- Carries a robot's camera head and slides 500 up out of its shoulders, in plain view.
- Datum: top of the lift's shelf, on the axis; angles anticlockwise from the right.
- Foot: a 110 flange up to z = 4, then a spigot of 102.9 up to z = 26, with M4 threads at z = 16, at 0, 180 and 270 degrees.
- Head collar: bore 109.1 from z = 658 up to a web at z = 674. Countersunk M4 screws at z = 668, at 30, 150 and 270 degrees.
- At the shoulders: a fixed ring of 113 bore with a felt wiper of 110 bore. The ring must not guide the column.
- Inside: three cables of 4 to 5 that twist 175 degrees each way, and a plug of 27.
- A knock of 150 N can strike 800 up.
- Clean indoor air; 100 a year.

The wiper asks for a smooth round of 110, and the cables for a wide bore. A tube of 110 x 4 in aluminium 6061-T6 gives both. It is 670 long and stands 1.5 clear of the ring.

Strength is no issue. At the foot, where the wall is 3.5, the knock's 120 N m meets a section modulus of 30,200 mm³: 4 MPa.

What matters is that the head stands straight, and drawn tube is not true enough for that. So both ends are turned. The lower one is bored to 103 for 26 mm and fits the foot's spigot with 0.1 of play. The upper one is turned to 109 for 16.5 mm, fits the collar likewise and butts against its web. The step below lies 0.5 under the collar's edge and so never touches it.

Three 4.5 holes at the foot take its screws; three M4 threads at the top take the collar's. The outside is painted white, except for the turned upper end, which is masked: a coat of 0.06 would add 0.12 to its diameter and use up the 0.1 of play.

CAD program (CadQuery, mm):

```python
"""Column. Here z = 0 is the ground under the robot, with the lift down; the brief's datum lies at z = 630."""

import cadquery as cq

SHELF_Z = 618
SHELF_T = 12
SHELF_TOP = SHELF_Z + SHELF_T
FOOT_FLANGE = 4
FOOT_H = 26
FOOT_SCREW_Z = 16
FOOT_SCREW_ANGLES = (0, 180, 270)
COLUMN_D, COLUMN_WALL = 110, 4
COLLAR_Z0 = 1288
COLLAR_Z1 = 1310
COLLAR_WEB = 6
COLLAR_SCREW_Z = 1298
COLLAR_SCREW_ANGLES = (270, 30, 150)
CLEARANCE = {3: 3.4, 4: 4.5, 5: 5.5, 6: 6.6, 8: 9}
LEAD_IN = 0.4


def drill(part, d, z, angles):
    """Takes the holes out of the part that is being built."""
    hole = cq.Workplane("YZ", origin=(0, 0, z)).circle(d / 2).extrude(COLUMN_D)
    for a in angles:
        part = part.cut(hole.rotate((0, 0, 0), (0, 0, 1), a))
    return part


def turned(*points):
    """The half section, in (radius, z), of a piece that is round about z."""
    return cq.Workplane("XZ").polyline(points).close()


COLUMN_BORE = COLUMN_D - 2 * COLUMN_WALL
COLUMN_SOCKET, COLUMN_SPIGOT = COLUMN_BORE + 1, COLUMN_D - 1  # the tube's ends are turned to size
COLUMN_Z0, COLUMN_Z1 = SHELF_TOP + FOOT_FLANGE, COLLAR_Z1 - COLLAR_WEB

r, bore, socket, spigot, step = COLUMN_D / 2, COLUMN_BORE / 2, COLUMN_SOCKET / 2, COLUMN_SPIGOT / 2, COLLAR_Z0 - 0.5
part = turned(
    (socket + LEAD_IN, COLUMN_Z0),
    (r, COLUMN_Z0),
    (r, step),
    (spigot, step),
    (spigot, COLUMN_Z1 - LEAD_IN),
    (spigot - LEAD_IN, COLUMN_Z1),
    (bore, COLUMN_Z1),
    (bore, COLUMN_Z0 + FOOT_H),
    (socket, COLUMN_Z0 + FOOT_H),
    (socket, COLUMN_Z0 + LEAD_IN),
).revolve(360, (0, 0, 0), (0, 1, 0))
part = drill(part, CLEARANCE[4], SHELF_TOP + FOOT_SCREW_Z, FOOT_SCREW_ANGLES)
part = drill(part, 4, COLLAR_SCREW_Z, COLLAR_SCREW_ANGLES)

result = part
```
